Four feet hold a 5.8 kg laboratory shaker 10 mm above the bench, each under a flat place on the case with a 2.7 mm hole 8 mm deep. Each carries about 15 N and a small shaking force at up to 1,500 rpm, and must not slide on a bench wet with water or 70% ethanol. At 2,000 instruments a year, 8,000 are needed.

Grip on a wet bench points to rubber, and 8,000 a year pay for a simple shut mould. The foot is natural rubber.

It is 10 mm high, 19 mm across at the bench and 21.8 mm at the case, so it draws out of the mould from one side. The lower edge is rounded by 1.5 mm. About 140 mm² touch the bench: 15 N / 140 mm² = 0.1 MPa, a light load for rubber.

A tapping screw through a 3.6 mm hole holds it. The screw's head sits in a 9 mm recess, 4.5 mm deep, so a head 2.9 mm high stays 1.6 mm clear of the bench and can't scratch it or carry the shaking past the rubber. The 5.5 mm of rubber above the head is what the screw clamps.

The model, in build123d:

```python
"""Foot."""

from math import radians, tan
from build123d import *

BOTTOM = 10
DRAFT = 1
FOOT_D = 22
FOOT_SEAT = 5.5
UP = (Align.CENTER, Align.CENTER, Align.MIN)
DOWN = (Align.CENTER, Align.CENTER, Align.MAX)


def slope(angle):
    return tan(radians(angle))


def peg(d, h, draft=DRAFT, mode=Mode.ADD):
    """A cone of diameter d at its tip, which stands h above the place (below it, if negative)."""
    root = d / 2 + abs(h) * slope(draft)
    Cone(*((root, d / 2) if h > 0 else (d / 2, root)), abs(h), align=UP if h > 0 else DOWN, mode=mode)


def bore(d, h):
    """A plain hole from the place, h upward (downward, if negative)."""
    Cylinder(d / 2, abs(h), align=UP if h > 0 else DOWN, mode=Mode.SUBTRACT)


with BuildPart() as foot:
    peg(FOOT_D - 3, -BOTTOM, 8)
    with Locations((0, 0, -BOTTOM)):
        peg(9, BOTTOM - FOOT_SEAT, 3, Mode.SUBTRACT)
    bore(3.6, -BOTTOM)
    fillet(foot.faces().sort_by(Axis.Z)[0].outer_wire().edges(), 1.5)

result = foot.part
```
